The main brush of a robot vacuum is driven from one end, and the owner takes it out by hand: the far end drops first, then the brush tilts off its drive. You design the gear that carries and turns it.

Positions run along the brush's axis, positive away from the brush, from the gearbox's inner face. A sintered bronze bush, bore 12 mm, lies from −6 to 2 mm. The brush ends at −7.2 mm with a hexagonal socket, 10.5 mm across flats and 7.5 mm deep. The driving pinion is nylon: 19 teeth, module 0.6, 20°, no profile shift, from 2.3 to 7.8 mm, on a centre distance of 14.4 mm. The output needs 29 teeth. A peg on the cover, 7 mm from the axis, ends at 7.6 mm and keeps your part in. The case wall is 10.2 mm from the axis.

Speed is 1,300 rpm; torque 0.042 N m, 0.12 N m in a jam. We need 100,000 a year.

Gear, journal and drive become one acetal moulding: it runs well on bronze and suits the nylon pinion.

The teeth are 5 mm wide. A jam puts 0.12 / 0.0087 = 14 N on them, roughly 13 MPa. The journal is 11.85 mm in diameter, 0.15 mm under the bush. Its surface runs at 0.8 m/s, and even 14 N on 12 × 8 mm is only 0.15 MPa. The gear has 0.3 mm of play toward the bush and 0.3 mm toward the peg.

The hexagon is 10.15 mm across flats. A full-length one would bind as the brush tilts, so only the first 2.8 mm inside the socket drives. Beyond that the end tapers at 10°, which lets the socket swing off and also leads it back on. It reaches 6.8 mm into the 7.5 mm socket.

Solid, this would shrink badly, so a tapered core enters from the gear's face and stops 2 mm short of the tip. Dust cannot get through.

The model, in build123d:

```python
"""Roller drive gear."""

import math
from build123d import *

SIDES = (1, -1)
DRAFT = 0.6
MODULE, BACKLASH = 0.6, 0.12
ROLLER_TEETH = (15, 61, 19, 29)  # motor pinion, cluster wheel and pinion, output
ADD = Mode.ADD
CUT = Mode.SUBTRACT
ASIDE = Mode.PRIVATE


def sin(angle):
    return math.sin(math.radians(angle))


def cos(angle):
    return math.cos(math.radians(angle))


def tan(angle):
    return math.tan(math.radians(angle))


def polar(r, angle, centre=(0, 0)):
    return centre[0] + r * cos(angle), centre[1] + r * sin(angle)


def outline(shape, r=0, grow=0):
    """A face from corners (x, y), rounded by r, or drawn taut round circles (x, y, radius); grow moves its edge outward."""
    if sum(a[0] * b[1] - a[1] * b[0] for a, b in zip(shape, [*shape[1:], shape[0]])) < -1e-9:
        shape = shape[::-1]
    spots, count = [Vector(*p[:2]) for p in shape], len(shape)
    right = lambda way: Vector(way.Y, -way.X)
    radii = [p[2] for p in shape] if len(shape[0]) == 3 else None
    if radii is None:
        ways = [(spots[(k + 1) % count] - spots[k]).normalized() for k in range(count)]
        mitres = [(right(ways[k - 1]) + right(ways[k])) / (1 + ways[k - 1].dot(ways[k])) for k in range(count)]
        if not r:
            return Face(Wire.make_polygon([p + m * grow for p, m in zip(spots, mitres)]))
        radii = [math.copysign(r, ways[k - 1].cross(ways[k]).Z) for k in range(count)]
        spots = [p - m * q for p, m, q in zip(spots, mitres, radii)]
    normals = []
    for k in range(count):
        span = spots[(k + 1) % count] - spots[k]
        lean = (radii[k] - radii[(k + 1) % count]) / span.length
        normals.append(span.normalized() * lean + right(span.normalized()) * math.sqrt(1 - lean * lean))
    edges = []
    for k in range(count):
        after, reach = (k + 1) % count, radii[k] + grow
        start, end = spots[k] + normals[k - 1] * reach, spots[k] + normals[k] * reach
        edges.append(Edge.make_tangent_arc(start, -right(normals[k - 1]), end))
        edges.append(Edge.make_line(end, spots[after] + normals[k] * (radii[after] + grow)))
    return Face(Wire(edges))


def prisms(shapes, z0, z1, r=0, grow=0, draft=DRAFT, mode=ADD, on=Plane.XY):
    """Outlines at z0, drawn in by the draft on their way to z1."""
    high = abs(z1 - z0)
    if draft < 0:
        z0, z1, grow, draft = z1, z0, grow - high * tan(draft), -draft
    way = math.copysign(1, z1 - z0)
    seat = Plane(on.offset(z0).origin, on.x_dir, on.z_dir * way)
    sketches = [outline([(x, way * y, *more) for x, y, *more in shape], r, grow) for shape in shapes]
    solids = [seat * extrude(sketch, high, dir=(0, 0, 1), taper=draft, mode=ASIDE).solid() for sketch in sketches]
    return solids if mode == ASIDE else add(solids, mode=mode)


def prism(shape, *sizes, **more):
    return prisms([shape], *sizes, **more)


def posts(spots, d, z0, z1, draft=DRAFT, mode=ADD, on=Plane.XY):
    """Round posts or holes, d across at z0, drawn in by the draft on their way to z1."""
    high, end = abs(z1 - z0), d / 2 - abs(z1 - z0) * tan(draft)
    seats = [Plane(on.from_local_coords((*p[:2], z0)), on.x_dir, on.z_dir * math.copysign(1, z1 - z0)) for p in spots]
    solids = [Solid.make_cone(d / 2, end, high, seat) if draft else Solid.make_cylinder(d / 2, high, seat) for seat in seats]
    return solids if mode == ASIDE else add(solids, mode=mode)


def holes(spots, d, z0, z1, draft=0, on=Plane.XY):
    posts(spots, d, z0, z1, draft, CUT, on)


def teeth(count, z0, z1, shift=0):
    """Involute spur teeth of 20 degrees, the first on +x."""
    pitch = MODULE * count / 2
    base, tip, root = pitch * cos(20), pitch + MODULE * (1 + shift), pitch - MODULE * (1.25 - shift)
    involute = lambda r: math.degrees(math.tan(a := math.acos(min(base / r, 1))) - a)
    half = lambda r: math.degrees((MODULE * (math.pi / 2 + 2 * shift * tan(20)) - BACKLASH / 2) / (2 * pitch)) + involute(pitch) - involute(r)
    low = root if base < root + 0.3 else base
    edges = []
    for k in range(count):
        spot = lambda r, side, n=k: polar(r, 360 * n / count + side * half(r))
        for side in SIDES:
            edges.append(Edge.make_three_point_arc(spot(low, side), spot((low + tip) / 2, side), spot(tip, side)))
            if low > root:
                edges.append(Edge.make_line(spot(root, side), spot(low, side)))
        edges += [Edge.make_line(spot(tip, -1), spot(tip, 1)), Edge.make_line(spot(root, 1), spot(root, -1, k + 1))]
    extrude(Pos(0, 0, z0) * Face(Wire(edges)), z1 - z0, dir=(0, 0, 1))


def hexagon(flats):
    return [polar(flats / 2 / cos(30), 60 * k) for k in range(6)]


ORIGIN = [(0, 0)]

with BuildPart() as gear:
    teeth(ROLLER_TEETH[3], 2.3, 7.3)
    posts(ORIGIN, 11.85, 2.3, -6, 0)
    prism(hexagon(10.15), -6, -10)  # drives the roller; the short land and the taper let it tilt out
    prism(hexagon(10.15), -10, -14, grow=-0.1, draft=10)
    holes(ORIGIN, 7.8, 7.3, -12, 1.5)

result = gear.part
```
